Something has to press a toothed belt against the moving slide of a microplate washer, so that the belt takes the slide along. It sits inside the belt loop, on the toothed side.

Take the middle of the belt's width as datum. The belt is 6 mm wide and 1.4 mm thick, with 2 mm tooth pitch. Behind it the slide offers a flat land 16 mm long along the belt, reaching from 9.5 mm below the datum to 10 mm above. Two M3 threads in the land lie 6 mm above and 6 mm below the datum, halfway along it.

At the ends of the travel the pulleys' flanges come to 11 mm from the middle of the land, on either side. The chassis is 12 mm below the datum.

The motor can pull the belt with 55 N. The place is dry and under a cover. 500 pieces a year.

The belt has to be held against 55 N by two screws that pass it above and below. A flat plate across both is enough. I laser-cut it from 2 mm 304 stainless steel and tumble the edges so they do not cut the belt.

It is 16 mm long, as the land is, and so presses on eight teeth. That leaves 3 mm to the pulley flanges at each end of the travel. The height of 19 mm leaves 1.8 mm of metal outside the 3.4 mm screw holes and 2.5 mm of air above the chassis. The corners are rounded to 2 mm.

With a friction of 0.3 on both faces of the belt, 55 / 0.6 = 92 N of pressure holds it. The plate bends between the screws, 12 mm apart: 46 N x 4.5 mm / 10.7 mm3 = 19 MPa. The screws can therefore be tightened well beyond that need before the plate yields.

The model, in build123d:

```python
"""Belt clamp, drawn lying flat: the brief's heights run along y, with the datum at y = 0, and the face at z = 0 lies on the belt."""

from build123d import *

CUT, BOTH = Mode.SUBTRACT, (-1, 1)
DECK = 76
SHEET = 2
CHASSIS_T = 4
BED = DECK + CHASSIS_T
GUIDE_H = 13
SLIDE = Pos(-160, 182, BED + GUIDE_H)
BELT_Z = 92
GRIP_X = (-6, 10)
GRIP_MID = sum(GRIP_X) / 2
GRIP_SCREWS = [(GRIP_MID, BELT_Z - SLIDE.position.Z + s * 6) for s in BOTH]

with BuildPart() as clamp:
    with BuildSketch():
        RectangleRounded(GRIP_X[1] - GRIP_X[0], 19, 2)
        with GridLocations(0, GRIP_SCREWS[1][1] - GRIP_SCREWS[0][1], 1, 2):
            Circle(1.7, mode=CUT)
    extrude(amount=SHEET)

result = clamp.part
```
